Under a hospital tilt table, lift cranks swing close to the floor. This guard keeps feet from getting under them. Base coordinates: x from the centreline, y from the middle toward the head, z from the floor.

- The base rails' inner faces are at x = -305 and 305, from z = 165 to 265. Their 5 mm walls may be drilled and tapped.
- Post stubs, 40 wide, leave both rails at y = -90, from z = 175 to 255.
- Parts dip below z = 120 from y = -168 to 375, and to 62 at the lowest. Gas springs at x = -140 and 140, 30 wide, do so as far as y = 208. Beyond that only an actuator does, 48 wide, at x = 0.
- Keep 25 from everything that moves.
- The table rolls over sills of 20.
- A kick of 250 N from the side must not bend it permanently.
- It goes in from below, and its fixings are reached from above.
- 150 needed yearly.

A fixed wall is simpler than a sensor, so I make a pan. Its floor is 2 mm sheet with the underside at z = 35. That clears a sill and leaves 25 between the floor and the lowest lug.

The pan fills the width between the rails from y = -200 to 70. Then it tapers at 35 degrees to a tail 144 wide inside at y = 400, because only the actuator dips that far, and sheet further out would be dead weight. It comes to about 7.4 kg.

Four walls are 60 high. The two along the rails rise to 195 and lie against them. Each has a notch of 60 x 65 for the post stub and its weld, and an open slot that runs up onto a 5 mm dowel. The dowel places the pan while two M6 screws a side go in.

A kick bends both side walls, but the near one is pushed off its rail and hangs on its screws alone. So I let the far one, which bears on its rail, take it all: 250 N × 65 mm on a strip of 210 x 2 is 116 MPa. DC01 yields at 140 at the least.

DC01 is laser-cut, brushed and folded, the low walls first. The corners are TIG welded, and their reliefs stay open as drains. Then it is powder coated.

The model, in CadQuery:

```python
"""Lift guard. x and y are the base's; z = 0 is the guard's underside, 35 above the floor."""

import math
import cadquery as cq

RAIL_TUBE = (50, 100, 5, 8)
SHEET = 2
CLEAR = {3: 3.4, 4: 4.5, 5: 5.5, 6: 6.6, 8: 9, 10: 11}  # clearance holes
RAIL_X = 330
RAIL_Z = 215
RAIL_IN = RAIL_X - RAIL_TUBE[0] / 2
LEVER_Y = (-90, 640)
PAN_Y, PAN_TAPER = (-200, 70, 400), 35  # its foot end, where it leaves the rails, its tail; degrees to the rails
PAN_Z, PAN_RIM, PAN_SIDE = 35, 60, 195  # its underside, and its walls' heights: bottom and rim stay 25 clear of what moves (fingers, IEC 60601-1)
PAN_SCREW_Y, PAN_NOTCH, PAN_R = (-170, 40), (60, 65), 5  # the notch passes a post's stub and its weld
PAN_DOWEL_Y, PAN_PLAY, PAN_BREAK = -20, 0.3, 0.3  # a slot in each side runs up onto a dowel in the rail; cut edges are brushed
PAN_FOLD, PAN_RELIEF, PAN_SEAM = 2 * SHEET + 1, 4, 0.4  # the corners are TIG welded; their reliefs stay open and drain it
DOWEL = (5, 14)


def heading(a, b):
    return math.degrees(math.atan2(b[1] - a[1], b[0] - a[0]))


def both_halves(half):
    """A symmetric path from its right half."""
    return [(-p[0], *p[1:]) for p in reversed(half)] + list(half)


PAN_HALF = RAIL_IN - SHEET
PAN_TAIL = PAN_HALF - (PAN_Y[2] - PAN_Y[1]) * math.tan(math.radians(PAN_TAPER))
PAN_INSIDE = both_halves(list(zip((PAN_HALF, PAN_HALF, PAN_TAIL), PAN_Y)))


def pan_fold(a, b):
    """The fold under each wall; x from the wall's inner face."""
    return (
        cq.Workplane("XZ")
        .moveTo(SHEET - PAN_FOLD, 0)
        .lineTo(-SHEET, 0)
        .tangentArcPoint((SHEET, 2 * SHEET), relative=False)
        .lineTo(SHEET, PAN_FOLD)
        .lineTo(0, PAN_FOLD)
        .lineTo(0, 2 * SHEET)
        .tangentArcPoint((-SHEET, SHEET), relative=False)
        .lineTo(SHEET - PAN_FOLD, SHEET)
        .close()
        .extrude(math.dist(a, b) / 2 - PAN_RELIEF, both=True)
    )


def pan_floor():
    return cq.Workplane("XY").polyline(PAN_INSIDE).close().offset2D(SHEET - PAN_FOLD).extrude(SHEET)


def pan_wall(a, b):
    """The wall from corner a to b, above its fold. Those along the rails rise to be screwed to them."""
    on_rail, fixing = a[0] == b[0], RAIL_Z - PAN_Z
    along = lambda y: abs(y - a[1]) - math.dist(a, b) / 2
    top = PAN_SIDE if on_rail else PAN_RIM
    wall = (
        cq.Workplane("YZ")
        .moveTo(0, (PAN_FOLD + top) / 2)
        .rect(math.dist(a, b) - PAN_SEAM, top - PAN_FOLD)
        .extrude(SHEET)
    )
    if on_rail:
        notch = (
            cq.Workplane("YZ")
            .moveTo(along(LEVER_Y[0]), PAN_SIDE - PAN_NOTCH[1] / 2)
            .rect(*PAN_NOTCH)
            .extrude(SHEET)
        )
        width = DOWEL[0] + PAN_PLAY
        slot = (
            cq.Workplane("YZ")
            .moveTo(along(PAN_DOWEL_Y), PAN_SIDE)
            .slot2D(2 * (PAN_SIDE - fixing) + width, width, 90)
            .extrude(SHEET)
        )
        screws = (
            cq.Workplane("YZ")
            .pushPoints([(along(y), fixing) for y in PAN_SCREW_Y])
            .circle(CLEAR[6] / 2)
            .extrude(SHEET)
        )
        wall = wall.cut(notch).cut(slot)
        wall = wall.edges("|X").edges(">>Z or >>Z[1]").fillet(PAN_R).cut(screws)
    return wall


def make_lift_guard():
    pan = pan_floor()
    for a, b in zip(PAN_INSIDE, PAN_INSIDE[1:] + PAN_INSIDE[:1]):
        side = (
            pan_fold(a, b)
            .union(pan_wall(a, b))
            .rotate((0, 0, 0), (0, 0, 1), heading(a, b) - 90)
            .translate(((a[0] + b[0]) / 2, (a[1] + b[1]) / 2, 0))
        )
        pan = pan.union(side)
    cut_edges = pan.edges().filter(lambda e: e.Center().z > PAN_FOLD + 1 and e.Length() > 2 * SHEET)
    return cut_edges.chamfer(PAN_BREAK)


result = make_lift_guard()
```
